Design the housing of a drone's emergency float. It protects a folded bag and keeps its trigger dry, and the filling bag must throw it open.

Datum: middle of the underside, x along the skid, y away from it.

- Skid: 20 mm tube at y = −35.4, z = 10, with 20 mm webbing straps at x = ±60.
- Gas unit: 18.6 mm across, but 14 mm from x = −1 to 8; x = −75 to 65, axis at y = −7.3, z = 12. Its motor lies beside it, x = −42 to −14. Its sear lever flies open toward the outer side, and your housing must stop it at x = −1.8, y = 14.5, z = 12.
- Cell: 15.6 × 27 mm, from x = −73.3, y = 9.9, z = 12.
- Circuit board: underside at z = 14.5, with 2 mm water probes at (48, 14.4) and (68, 14.4). Only standing water may reach them.
- Arming button: 8 mm, outer side, x = 58, z = 7.
- Inner cover: z = 22 to 23.5, sealed to your walls, with 2.2 mm screws at (−42.2, 4.9) and (69.5, −6).
- Bag: 55 cm³ of cloth and webbing; hand folding fills 45% of a space. Two tethers tie it to the skid at x = −14.2 and 41.8, each of 10 mm webbing, 2 mm thick as doubled.

Shut, stay within 180 × 60 × 60 mm. 10,000 a year.

The folded bag needs 55/0.45 = 122 cm³. The tub, 154 × 40 × 34 mm, has 59 cm³ above the inner cover. A lid 14 mm deep adds 71, so there is room and the shut case is 48 mm high.

Tub and lid are moulded open, as one piece of polypropylene. It bends for many cycles, so a 0.4 mm web, 130 mm long, serves as the hinge. Two barbs on the lid, ramped both ways, snap into windows in the tub, and the filling bag forces them out again.

Over a plain rim the lid wouldn't shut: the tethers cross it 2 mm thick, and the barbs have only 0.2 mm of play in their windows. So the tub's rim has two notches on the skid's side, 12 mm wide and 2.5 mm deep, at x = −14.2 and 41.8. They end at z = 31.5, well above the inner cover's seal, and the nearer one leaves 3.7 mm of wall beside a barb's window.

Walls are 1.3 mm. Cross ribs cradle the gas unit and the cell. Each probe is moulded into the roof of its own well, 12.7 mm up and open below. Water rises into the well and air leaves by a slit, while grass and splashes stay out.

Outside, the webbing passes behind a 1.8 mm bridge at each strap, so the sealed wall needs no slots. A rim on the bridge holds a grip pad against the skid.

The part in CadQuery (millimetres):

```python
"""Float case. Tub and lid on a living hinge, lying open as the bag leaves it. Under the inner cover the tub is watertight."""

import math
import cadquery as cq

DRAFT = 1.0
SKID_Z = 13
CASE_L, CASE_W, CASE_H, CASE_WALL = 154, 40, 34, 1.3
LID_H = 14
CATCH_W, CATCH_H = 16, 4.6
TETHERS, NOTCH_W, NOTCH_H = (-14.2, 41.8), 12, 2.5  # the bag's tethers are 10 wide, and 2 thick as doubled
PAD_L = 22
PAD_W = 10
STRAP_X = 60
STRAP_W = 20
BRIDGE_Y, BRIDGE_T, BRIDGE_FROM, BRIDGE_TO = -23, 1.8, 3.2, 17.8  # each strap passes behind a bridge outside the wall
CASE_Z = 3
LID_Y = CASE_W + 1.6
GAS_Y, GAS_Z = -7.3, 12  # the axis of cartridge and firing head
CELL_X, CELL_Y, CELL_D, CELL_L, CELL_RIBS = -73.3, 9.9, 15.6, 27, (-66, -53)  # CR2
TRIGGER_BOARD_Z = 14.5
PROBES = [(48, 14.4), (68, 14.4)]
PROBE_D = 2
WELL_ROOF = 1.8
ARMING_X = 58
ARMING_Z = 7
ARMING_D = 8
INNER_Z = 22
INNER_SCREWS = [(-42.2, 4.9), (69.5, -6)]
CARTRIDGE_D = 18.6
HEAD_D = 18.6
HEAD_NOSE_D = 14
LEVER_PIVOT = (31.5, 9.75)
LEVER_T = 2.5
LEVER_SWING = 12
MOTOR_WALL = (-14.5, -8)
CAM_Y = 17
CAM_D = 4.5
CRADLES = [(-42, CARTRIDGE_D), (-20, CARTRIDGE_D), (3, HEAD_NOSE_D), (56, HEAD_D)]


def lean(depth, draft=DRAFT):
    return depth * math.tan(math.radians(draft))


def rect(x0, x1, y0, y1, radius=0, inset=0):
    """A rectangle with rounded corners, drawn in by inset."""
    sketch = (
        cq.Sketch()
        .push([((x0 + x1) / 2, (y0 + y1) / 2)])
        .rect(x1 - x0 - 2 * inset, y1 - y0 - 2 * inset)
        .reset()
    )
    return sketch.vertices().fillet(radius).reset() if radius else sketch


def prism(sides, z0, z1, draft=DRAFT, radius=0):
    """A rectangle (x0, x1, y0, y1) raised from z0 to z1, narrowing by the draft."""
    inset = lean(abs(z1 - z0), draft)
    narrow = rect(*sides, max(radius - inset, 0), inset)
    return (
        cq.Workplane("XY", origin=(0, 0, z0))
        .placeSketch(rect(*sides, radius), narrow.moved(cq.Location(cq.Vector(0, 0, z1 - z0))))
        .loft(ruled=True)
        .val()
    )


def pegs(d, z0, z1, at, draft=DRAFT):
    """Round bosses or holes of diameter d at z0, narrowing toward z1."""
    depth = abs(z1 - z0)
    peg = cq.Solid.makeCone(d / 2, d / 2 - lean(depth, draft), depth, dir=cq.Vector(0, 0, z1 - z0))
    return [peg.moved(cq.Location(cq.Vector(x, y, z0))) for x, y in at]


def together(shapes):
    return cq.Workplane("XY").newObject(shapes)


def catch_windows():
    return (
        cq.Workplane("XZ", origin=(0, 2.6 - CASE_W / 2, CASE_H - CATCH_H + 1))
        .pushPoints([(STRAP_X, 0), (-STRAP_X, 0)])
        .rect(CATCH_W + 1, 1.8)
        .extrude(32.6)
        .vals()
    )


def tether_notches():
    """In the tub's rim on the skid's side, where the bag's tethers leave the shut case."""
    return [prism((x - NOTCH_W / 2, x + NOTCH_W / 2, -CASE_W / 2 - 1, 3 - CASE_W / 2), CASE_H, CASE_H - NOTCH_H) for x in TETHERS]


def strap_ways():
    """The slot between each bridge and the wall."""
    return [prism((x - STRAP_W / 2 - 1.2, x + STRAP_W / 2 + 1.2, BRIDGE_Y + BRIDGE_T - 0.2, 1 - CASE_W / 2), -5, BRIDGE_TO, 0.5)
            for x in (STRAP_X, -STRAP_X)]


def lid_catches():
    """Two barbs, ramped both ways, which the filling bag forces out of their windows."""
    edge = LID_Y + CASE_W / 2
    barb = [(edge - inset, CASE_H + z) for inset, z in ((1.5, 0), (1.5, CATCH_H - 1.8), (0.8, CATCH_H - 1.1), (1.6, CATCH_H), (2.3, CATCH_H), (2.4, 0))]
    return [solid for x in (STRAP_X, -STRAP_X) for solid in (
            cq.Workplane("YZ", origin=(x - CATCH_W / 2, 0, 0)).polyline(barb).close().extrude(CATCH_W).val(),
            prism((x - CATCH_W / 2 - 0.4, x + CATCH_W / 2 + 0.4, edge - 2.6, edge - 0.8), CASE_H - LID_H + 1, CASE_H))]


def pad_rims():
    """Each grip pad is pressed into a rim on its bridge."""
    rims = []
    for x in (STRAP_X, -STRAP_X):
        seat = cq.Workplane("XZ", origin=(x, BRIDGE_Y + 0.3, SKID_Z - CASE_Z))
        outer, inner = [
            seat.placeSketch(rect(-PAD_L / 2, PAD_L / 2, -PAD_W / 2, PAD_W / 2, 1.5 + grow, -grow)).extrude(1.8)
            for grow in (0.9, -0.1)
        ]
        rims.append(outer.cut(inner).val())
    return rims


def arming_hole():
    seat_y = CASE_W / 2 - lean(CASE_H - ARMING_Z - ARMING_D / 2 - 1)
    return cq.Workplane("XZ", origin=(ARMING_X, seat_y - 2, ARMING_Z)).circle((ARMING_D - 0.08) / 2).extrude(-42).vals()


def wells():
    """Each probe hangs in the roof of a well of its own, out of reach of grass, rain and fingers. Water rises into it from below, and the air leaves by a slit."""
    return [prism((x - half, x + half, *span), 0, TRIGGER_BOARD_Z - WELL_ROOF, radius=radius)
            for x, y in PROBES for half, span, radius in ((2.8, (y - 2.8, y + 3.2), 1.5), (0.9, (y, CASE_W), 0))]


def cradled():
    """The room of cartridge, head and cell in the ribs."""
    rooms = [cq.Workplane("YZ", origin=(x - 2, GAS_Y, GAS_Z)).circle(d / 2).extrude(4).val() for x, d in CRADLES]
    return rooms + [cq.Workplane("YZ", origin=(CELL_X, CELL_Y, GAS_Z)).circle(CELL_D / 2).extrude(CELL_L).val()]


def cross_rib(x, y0, y1, z0, z1):
    return prism((x - 0.65, x + 0.65, y0, y1), z0, z1, 0.6)


def lever_stop():
    """The rib that catches the sear lever as it flies open."""
    (x, y), top = LEVER_ARM[-1], GAS_Z + 3
    swing = math.radians(-LEVER_SWING)
    at_x = LEVER_PIVOT[0] + x * math.cos(swing) - y * math.sin(swing)
    at_y = LEVER_PIVOT[1] + x * math.sin(swing) + y * math.cos(swing) + GAS_Y - lean(GAS_Z - LEVER_T / 2 - CASE_WALL, 0.6)
    return prism((at_x - 0.3, at_x + 1.7, at_y, CASE_W / 2 - 1), CASE_WALL, top, 0.6)


TIP_X, TIP_Y = MOTOR_WALL[1] + 0.4 - LEVER_PIVOT[0], CAM_Y - CAM_D / 2 - 0.1 - LEVER_PIVOT[1]
LEVER_ARM = [(TIP_X, TIP_Y - 3), (TIP_X, TIP_Y), (TIP_X + 4, TIP_Y)]

x, y, floor = CASE_L / 2, CASE_W / 2, CASE_WALL
lid, inner, bridge = LID_Y, y - 1, STRAP_W / 2 + 2.6

case = (
    cq.Workplane("XY", origin=(0, (BRIDGE_Y - inner) / 2, BRIDGE_FROM))
    .pushPoints([(STRAP_X, 0), (-STRAP_X, 0)])
    .rect(2 * bridge, -inner - BRIDGE_Y)
    .extrude(BRIDGE_TO - BRIDGE_FROM)
    .cut(together(strap_ways()))
)
for middle, bottom in ((0, 0), (lid, CASE_H - LID_H)):
    shell = prism((-x, x, middle - y, middle + y), CASE_H, bottom, radius=5)
    room = prism((floor - x, x - floor, middle - y + floor, middle + y - floor), CASE_H, bottom + CASE_WALL, radius=5 - CASE_WALL)
    case = case.union(together([shell])).cut(together([room]))

hinge = cq.Workplane("XY", origin=(0, lid / 2, CASE_H - 0.4)).rect(2 * (x - 12), lid - 2 * y + 1).extrude(0.4)
case = case.union(hinge)
case = case.union(together(lid_catches() + pad_rims()))

ribs = [cross_rib(at, -inner, 3, floor, GAS_Z - 4.5) for at, _ in CRADLES]
ribs += [cross_rib(at, 3.5, inner, floor, GAS_Z - 4) for at in CELL_RIBS]
case = case.union(together(ribs))
case = case.union(together([
    cross_rib(CELL_X + CELL_L + 0.7, CELL_Y - 1, CELL_Y + 5, floor, GAS_Z),
    prism((1 - x, CELL_X, CELL_Y - 0.65, CELL_Y + 0.65), floor, GAS_Z, 0.6),
    lever_stop(),
]))

posts = pegs(5.2, floor, INNER_Z, INNER_SCREWS, 0.6)
posts += [prism((u - 4.1, u + 4.1, v - 4.1, inner + 0.2), floor, TRIGGER_BOARD_Z, radius=1) for u, v in PROBES]
case = case.union(together(posts))

case = case.cut(together(cradled() + wells() + catch_windows() + tether_notches() + arming_hole()))
probe_holes = cq.Workplane("XY").pushPoints(PROBES).circle(PROBE_D / 2).extrude(TRIGGER_BOARD_Z)
case = case.cut(together(pegs(1.7, INNER_Z, INNER_Z - 7, INNER_SCREWS, 0.5) + probe_holes.vals()))

result = case
```
